A painting arm stands on a short hollow column. Column and arm have different screw patterns; the part between them is to be designed.

All places are from the column's axis:

- Column: 168 outside, 132 inside, six M10 threads on a 150 circle from 0°, two 10 mm dowels on it at 30° and 210°.
- Arm's foot: 330 square and open below, with 13.5 holes at the corners of a 276 square and 10 mm dowels at (±100, 146), for which it has a round hole at x = −100 and a slot at x = 100.
- One thin lead and the purge air pass up the middle.
- Below hang a switch bracket on M5 studs at (−146, ±16) and three cable clips with M4 screws at y = −160, x = −40, −3 and 33.
- The arm weighs about 150 kg. Its drives give at worst 1.1 kN m of tilt and 1.2 kN m about the axis.
- 120 a year, in a spray booth.

Two screw patterns and two dowel pairs in parallel planes call for a plain plate: S235, laser-cut, then drilled, tapped and reamed, with one dowel slot milled. It is 336 square, 3 mm larger than the foot on each side.

Tilt pulls on a pair of foot screws with 1100 / 0.276 = 4 kN, 54 mm beyond the column's wall. A 20 mm plate sees about 10 MPa from that. The thickness is there for stiffness, and for 20 mm of M12 thread.

The column's screws drop through 11 mm holes from above, and their heads stand inside the open foot. A 110 mm hole in the middle passes lead and air and leaves 14.5 mm of plate beside those screws. Of the column's two dowels, the second stands in a slot 2 mm longer than wide that points at the first, so both go in. The threads for bracket and clips are blind, from below.

The model, in OpenSCAD:

```openscad
// Mounting plate.

$fn = 96;
eps = 0.01;

SLOT_TRAVEL = 2;  // a dowel's slot is so much longer than wide
PITCH = [[4, 0.7], [5, 0.8]];
CLEAR_M10 = 11;
HOSE_D = 16;
POWER_D = 18;
SIGNAL_D = 12;
CLIP_FOOT = 9;

function ring(d, count, start = 0) =
    [for (k = [0 : count - 1]) let (t = start + 360 * k / count) d / 2 * [cos(t), sin(t)]];

function corners(w, h) =
    [for (c = [[1, 1], [-1, 1], [-1, -1], [1, -1]]) [c[0] * w / 2, c[1] * h / 2]];

PLATE_W = 336;
PLATE_T = 20;
PLATE_R = 25;
PLATE_HOLE = 110;
COLUMN_RING = ring(150, 6);
DOWEL_ANGLE = 30;
COLUMN_DOWELS = ring(150, 2, DOWEL_ANGLE);
DOWEL_D = 10;
HANGING = [[POWER_D, -22], [HOSE_D, 14], [SIGNAL_D, 48]];  // diameter and x in the clips
HANGING_Y = -160;
BASE_BOLTS = corners(276, 276);
BASE_BOLT_D = 12;
BASE_DOWELS = [[-100, 146], [100, 146]];
BASE_DOWEL_DEPTH = 12;
PLATE_SENSOR = [[-146, -16], [-146, 16]];
PLATE_CLIPS = [for (h = HANGING) [h[1] - h[0] / 2 - CLIP_FOOT, HANGING_Y]];

module holes(places, d) {
    for (at = places) translate(at) circle(d = d);
}

// Of two dowels, the first stands in a round hole and the second in this slot,
// which points at it: so both go in, however their distance scatters.
module dowel_slot(d) {
    hull()
        for (x = [-1, 1] * SLOT_TRAVEL / 2) translate([x, 0]) circle(d = d);
}

// Blind holes go down from z = 0 and end in the drill's point.
module tapped_hole(d, depth) {
    pitch = lookup(d, PITCH);
    core = (d - pitch) / 2;
    deep = depth + ceil(3 * pitch);  // how deep the hole has the drill's full diameter
    rotate_extrude()
        polygon([[0, eps], [d / 2, eps], [d / 2, -depth], [core, -depth],
                 [core, -deep], [0, -deep - 0.6 * core]]);
}

module reamed_hole(d, depth) {
    core = (d - 0.2) / 2;
    deep = depth + 0.5;
    rotate_extrude()
        polygon([[0, eps], [d / 2, eps], [d / 2, -deep], [core, -deep],
                 [0, -deep - 0.6 * core]]);
}

module plate_outline() {
    difference() {
        offset(r = PLATE_R) square(PLATE_W - 2 * PLATE_R, center = true);
        circle(d = PLATE_HOLE, $fn = 192);
        translate(COLUMN_DOWELS[1]) rotate(DOWEL_ANGLE) dowel_slot(DOWEL_D);
        holes(COLUMN_RING, CLEAR_M10);
        holes([COLUMN_DOWELS[0]], DOWEL_D);
        holes(BASE_BOLTS, BASE_BOLT_D);
    }
}

difference() {
    linear_extrude(PLATE_T) plate_outline();

    // from below: hose and cable clips, sensor
    for (at = PLATE_CLIPS) translate(at) mirror([0, 0, 1]) tapped_hole(4, 9);
    for (at = PLATE_SENSOR) translate(at) mirror([0, 0, 1]) tapped_hole(5, 10);

    // from above: dowels of the base
    for (at = BASE_DOWELS)
        translate([at[0], at[1], PLATE_T]) reamed_hole(DOWEL_D, BASE_DOWEL_DEPTH);
}
```
